Blade for the counter-clockwise rotors of a 59 g toy quadcopter, two to a rotor. Datum: the blade's pivot, x toward the tip.
- Pivot: a 2.2 mm pin, 4.5 mm from the rotor axis, in a gap 2.6 mm high. The blade swings freely and is thrown straight by its own spin.
- Room: the turning rotor stays inside an 85 mm circle.
- Work: about 0.072 N of lift per blade in hover near 8,100 rpm, 0.12 N at 10,500 rpm. It must hold together at 12,000 rpm.
- It will hit walls, furniture and fingers, and should bend and recover. No sharp edges.
- Use from 0 to 40 °C.
- 200,000 a year, all alike enough to run without balancing.

Polypropylene bends and springs back where a stiffer plastic would chip, and it is light, which keeps the pull on the pivot low. It must be an impact copolymer, as the plain homopolymer turns brittle near 0 °C. Moulding gives the twisted shape and repeats it closely.

The blade reaches 34.6 mm from its pivot, for a 78 mm rotor. Its pitch falls from 20° near the root to about 12° at the tip, because the tip meets the air faster. The chord is about 11 mm a third of the way out and narrows toward the tip. Most of the blade is 0.85 mm thick, growing to over 1.2 mm at the root. The edges are left blunt, which is kinder to fingers and easier to fill. With no radius, the corner under the trailing edge would come to less than 60° and miss the need for no sharp edges, so both corners are rounded by 0.25 mm all along the outline. The two radii take about 0.6 mm of the trailing edge's height, which is over 0.7 mm.

The eye is 4.5 mm across and 2.4 mm high, with a 2.4 mm bore, so it turns loosely on the pin. At 12,000 rpm a 0.24 g blade pulls about 8 N on 2 x 1.05 x 2.4 = 5 mm² of eye, or 1.6 MPa. A flat on the eye's inner end takes the gate.

The part in build123d (millimetres):

```python
"""Rotor blade A."""

import functools
import math
from build123d import *

DRAFT = 1  # degrees, unless a block names its own; the only block here has none
EYE_D = 4.5
EYE_FLAT = 2
EYE_BORE = 2.4
EYE_H = 2.4
BLADE_EDGE = 0.25  # radius of both corners along the outline, for fingers
BLADE_PLAN = [(0, -1.6), (3.4, -1.9, 3), (12, -7.6, 4), (34.3, -4.5, 0.8), (34.6, 2.9, 3), (12, 3.8, 30), (6.5, 3.2, 6), (3, 1.9, 3), (0, 1.6)]
BLADE_ROWS = [(-1, 1.2, 8, 0.002, 1.5), (3.5, 1.3, 14, 0.008, 1.25), (8, 1.0, 20, 0.018, 1.0), (12.5, 0.6, 19, 0.02, 0.9),
              (17, 0.3, 18.5, 0.02, 0.85), (21.5, 0, 18, 0.02, 0.85), (26, -0.3, 16.5, 0.02, 0.85), (30.5, -0.6, 14.5, 0.02, 0.85), (35, -0.85, 12, 0.02, 0.85)]


def tan(degrees):
    return math.tan(math.radians(degrees))


def rect(x0, x1, y0, y1, r=0):
    return [(x0, y0, r), (x1, y0, r), (x1, y1, r), (x0, y1, r)]


def plan(points, z=0, inset=0):
    """Sketch of an outline with rounded corners at height z, drawn in by inset."""
    if sum(a[0] * b[1] - b[0] * a[1] for a, b in zip(points, points[1:] + points[:1])) < 0:
        points = points[::-1]
    corners = []
    for before, here, after in zip(points[-1:] + points[:-1], points, points[1:] + points[:1]):
        p = Vector(here[0], here[1], z)
        u, v = (p - Vector(before[0], before[1], z)).normalized(), (Vector(after[0], after[1], z) - p).normalized()
        inward = Vector(-u.Y - v.Y, u.X + v.X) / (1 + u.dot(v))
        p += inward * inset
        side = math.copysign(1, u.cross(v).Z)
        if len(here) > 2 and here[2]:
            r = max(here[2] - side * inset, 0.2)
            reach, centre = r * abs(u.cross(v).Z) / (1 + u.dot(v)), p + inward * (side * r)
            corners.append((p - u * reach, centre + (p - centre).normalized() * r, p + v * reach))
        else:
            corners.append((p,))
    edges = []
    for a, b in zip(corners, corners[1:] + corners[:1]):
        if len(a) == 3:
            edges.append(Edge.make_three_point_arc(*a))
        edges.append(Edge.make_line(a[-1], b[0]))
    return Face(Wire(edges))


def drafted(points, z0, z1, inset=0, draft=DRAFT, parting=None):
    """The two sketches of a drafted block, which has the outline's size at the parting (z0 if none is named)."""
    parting = z0 if parting is None else parting
    return [plan(points, z, inset + abs(z - parting) * tan(draft)) for z in (z0, z1)]


def block(points, z0, z1, inset=0, draft=DRAFT, parting=None, mode=Mode.ADD):
    """Feature: a drafted block. A negative draft widens it from z0, for ribs and pockets sized at their tip."""
    loft(drafted(points, z0, z1, inset, draft, parting), ruled=True, mode=mode)


def pin(places, d, z0, z1, mode=Mode.ADD):
    """Feature: straight pins."""
    with Locations(*[(x, y, (z0 + z1) / 2) for x, y in places]):
        Cylinder(d / 2, abs(z1 - z0), mode=mode)


def bore(places, d, z0, z1):
    """Feature: straight holes."""
    pin(places, d, z0, z1, Mode.SUBTRACT)


def blade_line(row, lift):
    """Three points of a blade section, trailing edge first; lift 1 on the back, -1 on the face, 0 midway."""
    x, z, pitch, camber, thick = row
    return [(x, y, z + y * tan(pitch) - camber * y * y + lift * thick / 2 * share) for y, share in ((-9, 0.8), (-1, 1), (5, 0.85))]


@functools.cache
def make_blade():
    """Turns counter-clockwise, seen from above. Origin: the underside of its eye."""
    sections = []
    for row in BLADE_ROWS:
        back, face = blade_line(row, 1), blade_line(row, -1)
        sections.append(Face(Wire([Edge.make_three_point_arc(*back), Edge.make_line(back[2], face[2]), Edge.make_three_point_arc(*face[::-1]), Edge.make_line(face[0], back[0])])))
    with BuildPart() as blade:
        loft(sections)
        extrude(plan(BLADE_PLAN, -8), 14, mode=Mode.INTERSECT)
        fillet(blade.edges().filter_by(lambda e: e.bounding_box().size.X > 0.1), BLADE_EDGE)  # all but the upright edges and the end within the eye
        pin([(0, 0)], EYE_D, 0, EYE_H)
        bore([(0, 0)], EYE_BORE, -1, EYE_H + 1)
        block(rect(-EYE_D, -EYE_FLAT, -EYE_D, EYE_D), -1, EYE_H + 1, draft=0, mode=Mode.SUBTRACT)  # flat for the gate
    return blade.part


result = make_blade()
```
